- One side of the box that holds a hip servo on a walking robot. It spaces a lower plate from an upper one.
- Datum: the servo's vertical shaft axis; x outward along the leg, z = 0 at the lower plate; mm.
- Upper plate at z 18. Both plates are 21 wide, and end at x 13 with R4 corners. Inward, the upper one ends at x −28, and the lower one slopes down from x −25.
- Servo case 12.3 wide, centred on y = 0, from x −20.9 to 6.9. This piece stands on its −y side.
- Pockets in both plates, 8.2 × 2.2 and 1.6 deep, centred at x −7.5, from y −6.4 to −8.6.
- M2 screws, entering up to 7 mm, at y −8.5: from below at x 4 and −19, from above at x 4 and −24.
- Flat leads bend round the outer end on their way in.
- Load: the leg tilts the box with 0.38 N·m at the shaft and 0.50 at the inner end, shared by two sides.
- 300 a year, for indoor use.

Screws enter this piece from two opposite edges, so it has to hold nuts inside a thin plate. I print it flat in PETG, inner face on the bed; the layers then run along the screws, which can't split them apart.

It is 4 mm thick, which fills the space from the plates' edge to 0.35 mm from the servo. Each screw has a blind hole in the edge, and 4 mm in, a pocket of 4.1 × 2 mm right through the plate takes the nut.

A key on each edge, 8 mm long, 2 mm thick and 1.4 mm high, drops into the plates' pockets. It places the cheek before any screw is in and takes side load off the screws.

The outer end follows the plates' R4 corner. Its inner edge is chamfered 0.5 mm to spare the leads. The lower inner corner is cut back, and a hexagonal window with four small holes sits in the middle.

The model, in build123d:

```python
"""Hip cheek 1. Here the lower plate is at z = -11 and the upper one at z = 7; x and y are the brief's."""

from build123d import *

WALL = 4
EDGE = 0.5
M2_CLEAR = 2.2
POCKET_W = 4.1
POCKET_H = 2
NUT_IN = 4
BOLT_DEPTH = 7.6  # blind screw holes in a plate's edge
SEAT_Z = -11
LUG_Z = 7
BOX_W = 21
BOX_END = 13
BOX_R = 4
BOLT_Y = (BOX_W - WALL) / 2
WINDOW_Z, HEX_AF, EYELET_D, EYELET_PITCH = -2, 8, 2, 10
KEY_L, KEY_T, KEY_H = 8, 2, 1.4  # keys on the side plates' edges locate them in top and bottom
HIP_TAIL = -28
HIP_WINDOW = -7.5
TAIL_EDGE = 1
HIP_HEEL, HIP_HEEL_Z, HIP_HEEL_R = -25, -0.5, 2
HIP_NOSE_BOLT, HIP_LOBE_BOLT, HIP_BASE_BOLT = 4, -24, -19
HIGH = (Align.CENTER, Align.CENTER, Align.MAX)


def level(z):
    return Plane.XY.offset(z)


def hexagon(across_flats):
    with BuildSketch() as shape:
        RegularPolygon(across_flats / 2, 6, major_radius=False)
    return shape.sketch


def edge_bolt(nut_in=NUT_IN):
    """What a screw takes out of a plate's edge: its hole from z = 0 down, and the nut's pocket through the plate along y."""
    with BuildPart() as room:
        Cylinder(M2_CLEAR / 2, BOLT_DEPTH, align=HIGH)
        with Locations((0, 0, -nut_in)):
            Box(POCKET_W, 2 * WALL, POCKET_H)
    return room.part


def box_outline(x0, x1, both_ends):
    """Plan of a servo box, with round corners at its free ends."""
    with BuildSketch() as plan:
        with Locations(((x0 + x1) / 2, 0)):
            Rectangle(x1 - x0, BOX_W)
        fillet(plan.vertices() if both_ends else plan.vertices().group_by(Axis.X)[-1], BOX_R)
    return plan.sketch


def tail_edges(part):
    """The outer upright edges at the inner end of a hip arm."""
    return [e for e in part.edges().filter_by(Axis.Z) if abs(e.center().X - HIP_TAIL) < 1e-4 and abs(e.center().Y) > BOLT_Y]


def mouth_edges(part):
    """The inner upright edges at a side plate's round ends, over which the leads bend."""
    inner = [e for e in part.edges().filter_by(Axis.Z) if abs(e.center().Y + BOX_W / 2 - WALL) < 1e-4]
    return [e for e in inner if abs(e.center().X - HIP_TAIL) > 1e-4]


def side_window():
    """A hexagonal window ringed by four small holes."""
    with BuildSketch() as window:
        add(hexagon(HEX_AF))
        with GridLocations(EYELET_PITCH, EYELET_PITCH, 2, 2):
            Circle(EYELET_D / 2)
    return window.sketch


def keys(x_list):
    """Keys on both edges of a servo box's -y side plate, flush with its inner face."""
    with BuildPart() as keyed:
        with BuildSketch(Plane.XZ.offset(BOX_W / 2 - WALL)) as shape:
            with Locations(*[(x, (SEAT_Z + LUG_Z) / 2) for x in x_list]):
                Rectangle(KEY_L, LUG_Z - SEAT_Z + 2 * KEY_H)
            chamfer(shape.vertices(), EDGE)
        extrude(amount=KEY_T)
    return keyed.part


with BuildPart() as cheek:
    with BuildSketch(level(SEAT_Z)):
        add(box_outline(HIP_TAIL, BOX_END, False))
        with Locations((0, -BOLT_Y)):
            Rectangle(-2 * HIP_TAIL, WALL, mode=Mode.INTERSECT)
    extrude(amount=LUG_Z - SEAT_Z)
    chamfer(mouth_edges(cheek), EDGE)
    chamfer(tail_edges(cheek), TAIL_EDGE)
    add(keys([HIP_WINDOW]))
    with BuildSketch(Plane.XZ):
        with Locations((HIP_WINDOW, WINDOW_Z)):
            add(side_window())
        with Locations((HIP_HEEL, HIP_HEEL_Z)):
            RectangleRounded(BOX_W, BOX_W, HIP_HEEL_R, align=Align.MAX)
    extrude(amount=BOX_W, mode=Mode.SUBTRACT)
    for z, flip, inner in ((LUG_Z, 0, HIP_LOBE_BOLT), (SEAT_Z, 180, HIP_BASE_BOLT)):
        with Locations(*[Pos(x, -BOLT_Y, z) * Rot(flip, 0, 0) for x in (HIP_NOSE_BOLT, inner)]):
            add(edge_bolt(), mode=Mode.SUBTRACT)

result = cheek.part
```
